One wall of the robot's central body stands on the tray, carries the control box and holds up one end of the top plate. One per robot, 60 a year.

Datum: x = 0 is the back of the control box, which lies on the negative side; y = 0 is the robot's middle; z = 0 is the tray's floor.
- **Box:** 240 wide, from z = 8 to 188, about 3 kg. M5 screws come from behind at y = ±50, z = 18 and 178. The heads of six other M5 screws stand 2.75 out of its back at y = ±110, z = 18, 98 and 178. Its aluminium back sheds heat and wants metal against it.
- **Tray:** 5.5 mm holes at x = -18, y = ±45, screwed from below.
- **Top plate:** underside at z = 223; 5.5 mm holes at x = -22, y = ±92 and ±127, screwed from above.
- **Tray wall:** at x = +19.

A dragging hose may push the top along x with 100 N. Nobody can hold a nut once the box is in.

Folding 3 mm 5052-H32 into a U gives wall, foot and top flange in one piece, with two bends and no welds. Both flanges turn toward the box, where the screw holes are. The web lies flat on the box's back and carries off its heat.

The foot is 130 mm wide, enough for the tray's screws and the box's holes at ±50. From z = 177 to 204 the web widens to 276, because the top plate's outer screws are at ±127. The corners of that step are rounded, and so are the two free corners of the top flange, which a hand can meet.

As a plain cantilever, 100 N at 0.22 m gives 22 N m on 130 × 3² / 6 = 195 mm³, or 113 MPa. The sheet yields at about 190.

The six flange holes are 6.4 mm, for M5 clinch nuts, so every screw goes in from one side. The box's four holes are plain, 5.5 mm.

The part in FreeCAD (millimetres):

```python
"""Right upright, placed as in the robot: the box's back is at x = 146 and the tray's floor at z = 28."""

import FreeCAD as App
import Part
from FreeCAD import Vector
import math

SHEET = 3
CORNER_R = 6
FLOOR = 28
TRAY_WALL_X = 165
DECK, DECK_T = 255, 4  # top and thickness of the top plate
DECK_SCREWS = {"left": [(-118, 27)], "right": [(124, 92), (124, 127)]}
RIGHT_X, RIGHT_TOP, RIGHT_FOOT, RIGHT_HALF = 149, 37, 33, (65, 138)
FLARE = (205, 232)  # heights between which the uprights widen
FOOT_SCREWS = {"left": (-152, 80), "right": (128, 45)}
BOX_Z = 126
BOX_MOUNT = (100, 160)
CLEAR = {3: 3.4, 4: 4.5, 5: 5.5, 6: 6.6, 8: 8.5, 10: 10.5}
CLINCH = {4: (5.4, 7.9), 5: (6.4, 8.7)}  # self-clinching nuts: hole, body
CLINCH_HOLE = CLINCH[5][0]
BOTH = (1, -1)


def corners(size, at=(0, 0)):
    return [(at[0] + i * size[0] / 2, at[1] + j * size[1] / 2) for i in BOTH for j in BOTH]


def either_side(points):
    return [(x, s * y) for x, y in points for s in BOTH]


def inset(points, depth):
    """A polyline moved to its right."""
    ways = [(Vector(*b) - Vector(*a)).normalize() for a, b in zip(points, points[1:])]
    sides = [Vector(w.y, -w.x, 0) for w in ways]
    moved = [Vector(*p) + (a + b) * (depth / (1 + a.dot(b))) for p, a, b in zip(points, sides[:1] + sides, sides + sides[-1:])]
    return [(p.x, p.y) for p in moved]


def rounded(points, radii):
    pts = [Vector(*p) for p in points]
    bends = []
    for i, (p, r) in enumerate(zip(pts, radii)):
        if not r:
            bends.append([p])
            continue
        a = (pts[i - 1] - p).normalize()
        b = (pts[(i + 1) % len(pts)] - p).normalize()
        half_angle = a.getAngle(b) / 2
        reach = r / math.tan(half_angle)
        middle = p + (a + b).normalize() * (r / math.sin(half_angle) - r)
        bends.append([p + a * reach, middle, p + b * reach])
    edges = []
    for i, bend in enumerate(bends):
        edges.append(Part.LineSegment(bends[i - 1][-1], bend[0]).toShape())
        if len(bend) == 3:
            edges.append(Part.Arc(*bend).toShape())
    return Part.Face(Part.Wire(edges))


def folded(points, t):
    """Section of a folded sheet that lies to the right of a polyline."""
    right = [(b[0] - a[0]) * (c[1] - b[1]) < (b[1] - a[1]) * (c[0] - b[0]) for a, b, c in zip(points, points[1:], points[2:])]
    skin, back = [0, *(2 * t if r else t for r in right), 0], [0, *(t if r else 2 * t for r in right), 0]
    return rounded([*points, *inset(points, t)[::-1]], skin + back[::-1])


def upright(section, half, side):
    """A folded wall that is narrow at its foot and wide under the top plate, with holes for clinch nuts in both flanges."""
    edge = [(half[0], 0), (half[0], FLARE[0]), (half[1], FLARE[1]), (half[1], DECK)]
    profile = folded(section, SHEET)
    profile.Placement = App.Placement(Vector(0, -half[1], 0), App.Rotation(Vector(1, 0, 0), 90))
    wall = profile.extrude(Vector(0, 2 * half[1], 0))

    outline = rounded(edge + [(-y, z) for y, z in edge[::-1]], [0, 15, 5, 0, 0, 5, 15, 0])
    # x of the outline runs along y, its y along z
    outline.Placement = App.Placement(Vector(-TRAY_WALL_X, 0, 0), App.Rotation(Vector(1, 1, 1), 120))
    wall = wall.common(outline.extrude(Vector(2 * TRAY_WALL_X, 0, 0)))

    places = [(x, y, FLOOR) for x, y in either_side([FOOT_SCREWS[side]])]
    places += [(x, y, DECK - DECK_T) for x, y in either_side(DECK_SCREWS[side])]
    wall = wall.cut([Part.makeCylinder(CLINCH_HOLE / 2, 4 * SHEET, Vector(x, y, z - 2 * SHEET)) for x, y, z in places])

    tip = max(section[0], section[-1], key=lambda p: p[1])
    tip_edges = [
        e for e in wall.Edges
        if abs(e.CenterOfMass.x - tip[0]) < 0.01 and abs(abs(e.CenterOfMass.y) - half[1]) < 0.01
    ]
    return wall.makeFillet(CORNER_R, tip_edges)


top = DECK - DECK_T
wall = upright([(RIGHT_X - RIGHT_TOP, top), (RIGHT_X, top), (RIGHT_X, FLOOR), (RIGHT_X - RIGHT_FOOT, FLOOR)], RIGHT_HALF, "right")
wall = wall.cut([
    Part.makeCylinder(CLEAR[5] / 2, 4 * SHEET, Vector(RIGHT_X - 3 * SHEET, y, z), Vector(1, 0, 0))
    for y, z in corners(BOX_MOUNT, (0, BOX_Z))
])

result = wall
Part.show(result)
```
